We need 2,000 hubs a year to join a sheet-metal fan wheel to its motor shaft.

- Datum: the underside of the wheel's back plate, on the shaft's axis.
- Back plate: 1 mm aluminium, flat over its middle 69.8 mm, with a 20 mm centre hole and four 3.2 mm holes on a 56 mm circle.
- Shaft: a 10 mm seat runs from the datum down to a 15 mm shoulder 12 mm below. A 3 x 3 x 10 mm key stands 1.2 mm proud of the seat.
- Above the datum the shaft is M8. A 16 mm washer and a thin nut, tightened to 5 N m, clamp the hub to the shoulder.
- The motor's bearing housing, 38 mm across, begins 15 mm below the datum.
- Load: 0.29 N m at up to 1,600 rpm, with a wheel of about 0.5 kg that is balanced on the hub's bore.
- Continuous duty in room air, 0 to 40 °C.

A thin plate has to run true on a 10 mm shaft, so the hub is turned from 6061-T6 aluminium. The plate's seat, the spigot and the bore are cut in one chucking, which keeps them square and concentric.

The flange is 68 mm across, nearly the whole flat of the plate, and 3 mm thick. Four rivets share 0.29 / 0.028 = 10 N. The 19.85 mm spigot centres the plate with 0.15 mm of play.

The spigot is 1 mm high, flush with the plate's top, so the washer presses on the hub and not on the sheet. The shaft's seat ends 1 mm below that face, so the nut really clamps the hub.

The 22 mm boss reaches down 12 mm to the shoulder and stays 3 mm off the bearing housing. At 5 N m the nut pulls with about 5 / (0.2 × 0.008) = 3,100 N. On some 82 mm² of shoulder that is 38 MPa, which the alloy bears easily. The keyway is broached right through, and a 0.4 mm chamfer leads the bore onto the shaft.

The part in FreeCAD (millimetres):

```python
"""Hub. The underside of the wheel's back plate lies on z = 0."""

import math

import FreeCAD as App
import Part
from FreeCAD import Vector

T = 1  # sheet of the wheel's back plate, and so the spigot's height
HUB_D, HUB_T, BOSS_D, BOSS_L = 68, 3, 22, 12
SPIGOT_D, SPIGOT_PLAY, LEAD_IN = 20, 0.15, 0.4
RIVET_HOLE = 3.2
RIVET_R = 28
RIVETS = 4
SEAT_D = 10
KEY = 3
KEYWAY = 6.4


def polar(r, angles):
    return [(r * math.cos(math.radians(a)), r * math.sin(math.radians(a))) for a in angles]


RIVET_HOLES = polar(RIVET_R, range(45, 360, 360 // RIVETS))

flange = Part.makeCylinder(HUB_D / 2, HUB_T, Vector(0, 0, -HUB_T))
boss = Part.makeCylinder(BOSS_D / 2, BOSS_L, Vector(0, 0, -BOSS_L))
spigot = Part.makeCylinder((SPIGOT_D - SPIGOT_PLAY) / 2, T)
hub = flange.multiFuse([boss, spigot]).removeSplitter()

seat = Part.makeCylinder(SEAT_D / 2, BOSS_L + T + 2, Vector(0, 0, -BOSS_L - 1))
hub = hub.cut(seat)
lead_in = [
    e
    for e in hub.Edges
    if abs(e.CenterOfMass.z + BOSS_L) < 1e-4 and abs(e.Curve.Radius - SEAT_D / 2) < 1e-4
]
hub = hub.makeChamfer(LEAD_IN, lead_in)

keyway = Part.makeBox(KEYWAY, KEY, 3 * BOSS_L, Vector(0, -KEY / 2, -1.5 * BOSS_L))
rivet_holes = [
    Part.makeCylinder(RIVET_HOLE / 2, HUB_T + 2, Vector(x, y, -HUB_T - 1))
    for x, y in RIVET_HOLES
]
hub = hub.cut([keyway] + rivet_holes)

result = hub
Part.show(result)
```
